A robot's shoulder motor must drive two crank gears that lie deep inside a reducer, and this pinion bridges the distance. From the motor's flange face, the shaft (24 mm diameter, with an 8 mm key standing 3 mm proud) runs from a 30 mm shoulder at 10 mm to its end at 40 mm, where it has an M6 thread; the reducer's 42 mm passage begins at 60 mm, and the crank gears (module 1.25, 61 teeth) stand opposite each other on 50 mm centres at 124 to 133 mm. The pinion turns at up to 4,000 rpm in grease with a peak of 24 N m, has no bearing at its far end, must not bind if it lies 0.15 mm off centre, and is made 2,000 times a year.

Centres of 50 mm ask for 2 × 50 / 1.25 − 61 = 19 teeth, with a 26.25 mm tip circle that passes the reducer easily. They are 11 mm wide, 1 mm more than the crank gears at each end.

The two gears hold the free end between them. A backlash of 0.125 mm would allow 0.125 / (2 tan 20°) = 0.17 mm off centre toward either gear. Across that line it would allow only 0.125 / 2 = 0.06 mm, because the two cranks turn together and a sideways shift closes opposite flanks in the two meshes, and the pinion could bind at 0.15 mm. So I thin the teeth by 0.3 mm; with the crank gears' own share the backlash is 0.325 mm, which allows 0.16 mm across and more toward either gear. The price is play: 94 minutes of arc at the pinion, which the reducer's 128 : 1 brings down to 0.7 at the robot's arm.

The piece is 16MnCr5, turned, hobbed and case-hardened, with a ground bore. Its 18 mm shank has a 7 mm bore for a long M6 screw, which draws the 39 mm hub against the motor's shoulder. At 24 N m the shank sees about 21 MPa in shear. The keyway is blind, so the slotting tool runs out into a 32.5 mm relief behind it. The keyway's corners lie on a 31.6 mm circle, and in a relief of 31.5 mm the tool would strike the wall there. The 32.5 mm also covers the keyway's depth tolerance and leaves 3.25 mm of hub around it.

CAD program (CadQuery, mm):

```python
"""J2 pinion. z = 0 is the motor's flange face, and the distances from it run toward -Z."""

from math import acos, cos, degrees, pi, radians, sin, tan
import cadquery as cq

LEAD_IN = 0.5
BACKLASH = 0.04  # of a spur mesh, in modules; each gear gives half


def polar(r, angle):
    return r * cos(radians(angle)), r * sin(radians(angle))


def involute(pitch, thickness, radii):
    """Radius and half the tooth's angle along a flank of 20 degrees, from its thickness on the pitch circle."""
    leans = [acos(min(pitch * cos(radians(20)) / r, 1)) for r in radii]
    return [(r, degrees(thickness / (2 * pitch) + tan(radians(20)) - radians(20) - tan(lean) + lean)) for r, lean in zip(radii, leans)]


module, count = 1.25, 19
start, end = -134, -123
tip_d = module * (count + 2)
INPUT_BACKLASH = 0.26  # in modules; the free end may lie half of it off centre, across the line of the crank gears
INPUT_THINNED = INPUT_BACKLASH - BACKLASH / 2

# Turned body, with its stepped bore
piece = (
    cq.Workplane("XZ")
    .polyline([
        (tip_d / 2 - LEAD_IN, start), (tip_d / 2, start + LEAD_IN),
        (tip_d / 2, end - LEAD_IN), (tip_d / 2 - LEAD_IN, end),
        (9, end), (9, -49),
        (19.5 - LEAD_IN, -49), (19.5, -49 + LEAD_IN),
        (19.5, -10 - LEAD_IN), (19.5 - LEAD_IN, -10),
        (12 + LEAD_IN, -10), (12, -10 - LEAD_IN),
        (12, -43), (3.5, -43), (3.5, start),
    ])
    .close()
    .revolve(360, (0, 0, 0), (0, 1, 0))
)

# Teeth; the first tooth lies on +X
pitch, tip, step = module * count / 2, tip_d / 2 + 0.05, 360 / count
root = pitch - 1.25 * module
low = max(pitch * cos(radians(20)), root + 0.2)
flank = involute(pitch, pi * module / 2 - INPUT_THINNED * module, (root, low, (low + pitch) / 2, pitch, (pitch + tip) / 2, tip))

gaps = cq.Workplane("XY", origin=(0, 0, start)).circle(tip_d / 2 + 1)
for k in range(count):
    near, far = ([polar(r, k * step + side * angle) for r, angle in flank] for side in (-1, 1))
    gaps = gaps.lineTo(*near[0]) if k else gaps.moveTo(*near[0])
    gaps = (
        gaps.lineTo(*near[1])
        .threePointArc(near[2], near[3])
        .threePointArc(near[4], near[5])
        .lineTo(*far[5])
        .threePointArc(far[4], far[3])
        .threePointArc(far[2], far[1])
        .lineTo(*far[0])
    )
piece = piece.cut(gaps.close().extrude(end - start))

# Keyway, DIN 6885
shaft, width, above = 24, 8, 3  # above: height above the shaft
keyway = cq.Workplane("XY", origin=(0, 0, -38)).box(shaft / 2 + above + 0.3, width, 28, centered=(False, True, False))
piece = piece.cut(keyway)

# The blind keyway runs out into this
relief = cq.Workplane("XY", origin=(0, 0, -43)).circle(32.5 / 2).extrude(5)
result = piece.cut(relief)
```
